This is the adjustable front end of a hand rivet gun. It passes the rivet's reaction, 7.5 kN, from the nosepiece back into the body. Measure from its front face.

The nosepiece seats there with a 12 mm hexagon and screws in by an M10 × 1 shank, 5.5 mm long; its 6.4 mm tail reaches 9.8 mm deep. Behind it a 16 mm jaw case slides along the axis. Its forward travel must end against your part at 7 mm, and it moves 12.6 mm back from there.

The body's M20 × 1 thread begins at 27.5 mm and is usable to 50 mm. A 3 mm lock ring runs on your thread and jams against the body's face. Users turn the sleeve by hand to set the stroke, often with greasy fingers. We need 20,000 a year.

Everything here is round and concentric, so I turn it from C45 bar and blacken it.

The front wall is 7 mm thick: it holds the M10 thread and its inner face stops the jaw case. Behind it the bore is 16.6 mm, 0.3 mm clear of the case all round. The tip is 13.5 mm across, enough to back all but the corners of the nosepiece's hexagon, and widens to 22 mm over 5.5 mm. The 22 mm diameter runs on to the shoulder at 23.5 mm and is knurled for the fingers.

The M20 thread ends at 47.5 mm, so 20 mm engages the body. The tool needs a relief behind the shoulder, and that is the thinnest place: 18.6 mm outside, 16.6 mm inside, a 1 mm wall. In compression it sees 7,500 / 55 = 136 MPa, which C45 carries. A larger bore would eat straight into that wall.

The part in CadQuery (millimetres):

```python
"""Nose sleeve."""

import cadquery as cq

RELIEF_W = 1.5
RELIEF_DEPTH = 0.7
CHAMFER = 0.7
SLEEVE_THREAD = 20
NOSE_THREAD = 10
SLEEVE_D = 22
SLEEVE_TIP_D = 13.5
SLEEVE_CONE = 5.5
SLEEVE_SHOULDER = 23.5
SLEEVE_L, SLEEVE_WALL, ROOM_D = 47.5, 7, 16.6


def male_thread(d, shoulder, tip, relief=RELIEF_W):
    """Points (radius, z) of a fine thread from its relief at the shoulder to its chamfered tip."""
    way, r = (1 if tip > shoulder else -1), d / 2
    return [(r - RELIEF_DEPTH, shoulder), (r - RELIEF_DEPTH, shoulder + way * relief), (r, shoulder + way * relief),
            (r, tip - way * CHAMFER), (r - CHAMFER, tip)]


# A diamond knurl is rolled on between the taper and the shoulder; it is drawn plain
result = (
    cq.Workplane("XZ")
    .polyline([(NOSE_THREAD / 2, 0), (SLEEVE_TIP_D / 2, 0), (SLEEVE_D / 2, SLEEVE_CONE), (SLEEVE_D / 2, SLEEVE_SHOULDER),
               *male_thread(SLEEVE_THREAD, SLEEVE_SHOULDER, SLEEVE_L),
               (ROOM_D / 2, SLEEVE_L), (ROOM_D / 2, SLEEVE_WALL), (NOSE_THREAD / 2, SLEEVE_WALL)])
    .close()
    .revolve(360, (0, 0, 0), (0, 1, 0))
)
```
